- Anchors five neighbouring roller brackets on top of a conveyor's side rail.
- The brackets stand 165 mm apart, and each is held by one M8 screw from above.
- The rail has a T-slot along its top: an 8.2 mm opening through a 4 mm lip, then a cavity 16.5 mm wide and 9 mm high, open at the rail's ends.
- Each screw reaches 12 mm below the rail's top.
- Allow 300 N on a bracket.
- The rollers must end up parallel without measuring each one.
- 480 a year, in a dusty hall.

Five loose slot nuts would hold the brackets, but each would have to be pushed to its place and kept there while its screw is found. One bar with five threads at 165 mm sets the spacing by itself; the fitter slides it in and adjusts the whole group at once.

The cavity fixes most of the section. Bright flat bar of 15 × 8 mm goes in with 1.5 mm to spare in width and 1 mm in height, so it slides easily but cannot turn. The screw passes 4 mm of lip and then fills all 8 mm of thread, one full diameter, which is ample for 300 N in S235.

The bar is 720 mm long: four pitches and 30 mm beyond each end hole. The next group starts a further 825 mm along, so neighbouring bars never touch. Bright bar is already true to size, which leaves sawing and tapping, and zinc keeps the threads free.

CAD program (CadQuery, mm):

```python
"""Nut bar. It holds five roller brackets."""

import cadquery as cq

NUT_BAR = (15, 8)  # width, thickness
ROLLER_PITCH = 165

w, t = NUT_BAR
result = (
    cq.Workplane("XY")
    .box(w, 4 * ROLLER_PITCH + 60, t, centered=(True, True, False))
    .translate((0, 0, -t))
    .faces(">Z")
    .workplane(origin=(0, 0, 0))
    .rarray(1, ROLLER_PITCH, 1, 5)
    .hole(8)
)
```
